The depth camera of an indoor robot looks out through the flat front of a plastic skirt, 3 mm thick, and needs a cover that passes its infrared light and hides it from guests. The camera has three optics, each 11 mm across: two at x ±11, 7 mm above the cover's centre, and one on the centreline 11 mm below it, all 13.5 mm behind the cover. The cover lies flush with the skirt's outer face and keeps below a sonar sleeve that begins 34 mm above its centre; it is wiped daily, and we need 2,000 a year.

Two optics above and one below form a triangle, so the outline follows them: a shield, square at the top and pointed at the bottom, 50 mm wide and 46 mm high. Every corner has a radius of 13 mm, which leaves no sharp tip to chip.

The size comes from the optics plus a rim to seat on. With 3 mm of rim on a ledge in the skirt, the upper optics keep 5.5 mm of clear window at their sides, and the lower one 4.5 mm. That is too little for their view: from 13.5 mm behind, a whole 11 mm optic sees past the ledge only to 22° off its axis at the sides (5.5 / 13.5), and the lower one to 18° (4.5 / 13.5). Depth cameras commonly see 30° to 45° to each side, so the ledge can shade the edges of the picture. Before the cover is made, the clear window must grow to reach 13.5 mm × tan(half the camera's field) beyond each optic, which is 11.3 mm for 40°, and the outline and ledge with it.

The material is dark infrared-pass acrylic, 1.5 mm thick. That is half the skirt's wall, so the window lies flush and the other half remains as its ledge. At 2,000 a year, laser cutting from sheet needs no mould, keeps the sheet's optical surface and leaves a clean edge. That edge is left under tension, and alcohol in the daily wipe would craze it, so the covers are annealed after cutting, about two hours at 80 °C, and cooled slowly.

The model, in CadQuery:

```python
"""Sensor window."""

import cadquery as cq

WINDOW_T = 1.5


def shield():
    """The camera window's outline, y up. Its origin is the centre that the brief measures from: 22 below the top edge and 24 above the tip, so 1 above mid-height."""
    return (
        cq.Sketch()
        .polygon([(-25, 22), (-25, -5), (0, -29), (25, -5), (25, 22), (-25, 22)])
        .vertices()
        .fillet(13)
        .reset()
    )


window = cq.Workplane("XY").placeSketch(shield()).extrude(WINDOW_T)

result = window
```
